A flat lithium cell stands upright in a thin case inside the calf of a prosthetic leg. Your part shuts the top of that case for good; in service the whole case is exchanged, never opened.

With the case's mouth as datum: the opening is 30.5 x 7.5 mm with 2.75 mm corners, the outside 32.9 x 9.9, and the top of the cell lies 2 mm below the mouth. The calf's wall passes 1.2 mm behind the case, so nothing may reach beyond its outline; above it 5 mm are free. In front, the leg's damper comes within 1.2 mm of the case while the knee is nearly straight. The case is exchanged with the knee bent; at full bend the damper stands about 17 mm further forward. The fitter lifts the case out from above with fingers or pliers, and the cell in it weighs 20 g. Water gets into the calf, and must stay out of the case. Annual need: 400.

Closed for good and watertight means a glued joint, so I want an overlap for the glue and no screws. A spigot 1.5 mm deep enters the mouth with 0.1 mm of play all round and leaves 0.5 mm above the cell. The plate on top is 1.2 mm thick and ends flush with the case's outside, since the calf's wall leaves no room for a rim.

The case comes out from above and would offer nothing to hold. A tab 6 mm wide, 1.5 thick and 1.8 high stands on the plate for pliers. It is set 2.2 mm off the middle, away from the calf's wall, where the jaws have room once the knee is bent and the damper has swung forward. With so little weight to lift, the tab needs no ribs.

I print the lid in PA12 powder, with the spigot upward, and dip it in sealer to close the pores. The upper edge is rounded by 0.4 mm.

The model, in CadQuery:

```python
"""Battery lid. y = 0 is the case's mouth; y points up out of the case, and z toward the calf's wall."""

import cadquery as cq

CELL_W, CELL_L, CELL_T, CELL_EDGE, CELL_GUARD = 30, 45, 7, 2.5, 3       # the protection board adds to the pouch's length
CELL_WALL = 1.2
CELL_PLAY = 0.25
CELL_WELL = 5
CELL_SPIGOT = 1.5
CELL_TAB, CELL_TAB_AT = (6, 1.8, 1.5), -2.2
CELL_ROOM = (CELL_W + 2 * CELL_PLAY, CELL_WELL + CELL_GUARD + CELL_L + 0.5 + CELL_SPIGOT, CELL_T + 2 * CELL_PLAY)
ON_FLOOR = (True, False, True)


def round_the_cell(grow, y, height):
    """A block with the section of the cell's room, grown all round, from y up."""
    return (
        cq.Workplane("XY", origin=(0, y, 0))
        .box(CELL_ROOM[0] + 2 * grow, height, CELL_ROOM[2] + 2 * grow, centered=ON_FLOOR)
        .edges("|Y")
        .fillet(CELL_EDGE + CELL_PLAY + grow)
    )


lid = round_the_cell(CELL_WALL, 0, CELL_WALL).faces(">Y").edges().fillet(0.4)
lid = lid.union(round_the_cell(-0.1, -CELL_SPIGOT, CELL_SPIGOT))

# a grip, by which the case is lifted out
tab = cq.Workplane("XY", origin=(0, CELL_WALL, CELL_TAB_AT)).box(*CELL_TAB, centered=ON_FLOOR)

result = lid.union(tab)
```
